Motor contactors burn their contacts at every switching, and this part burns. Each of three poles breaks 32 A at 400 V in two places, between a fixed brass strip 8 mm wide and a moving copper bridge 6.4 mm wide. Both get the same tip, so a unit needs twelve and a year 6,000,000.

The tip's centre lies 3.5 mm from the rounded end of the strip or bridge. Open, the bare metal faces are 6.2 mm apart, and at least 3.5 mm of air must remain between the tips. The strip is pushed into its housing with the tip already on, through a passage 6.4 mm wide and 1.6 mm high above the strip.

Closed, two tips press together with 2.8 N. The bridge may land slightly tilted. About 1.4 mm of overtravel is there for wear, shared by the two tips. The material is costly; use little.

Silver tin oxide resists welding and arc erosion. It is costly, so it goes only where the arc stands. At six million a year the tips are pressed and sintered to shape. Braze wets the oxide poorly, so the back carries a thin layer of fine silver.

The tip is a disc 6 mm across, which stays within the 6.4 mm bridge and the housing's passage. Being round, it needs no orientation when it is brazed on.

Its height is 1.2 mm. Two of them leave 6.2 - 2.4 = 3.8 mm of air when open. If wear uses up the whole 1.4 mm of overtravel, each tip loses 0.7 mm and still has 0.5 mm at its centre. The face is crowned by 0.2 mm, so that a slightly tilted bridge still touches near the middle and not on an edge. One tip has about 31 mm³, or 0.3 g, which keeps the twelve under 4 g.

The part in CadQuery (millimetres):

```python
"""Main tip."""

import cadquery as cq

TIP_H = 1.2
CROWN = 0.2
TIP = 6

r = TIP / 2
crown_r = (r**2 + CROWN**2) / (2 * CROWN)
mid_z = TIP_H - crown_r + (crown_r**2 - (r / 2) ** 2) ** 0.5

tip = (
    cq.Workplane("XZ")
    .moveTo(0, 0)
    .lineTo(r, 0)
    .lineTo(r, TIP_H - CROWN)
    .threePointArc((r / 2, mid_z), (0, TIP_H))
    .close()
    .revolve(360, (0, 0, 0), (0, 1, 0))
)

result = tip
```
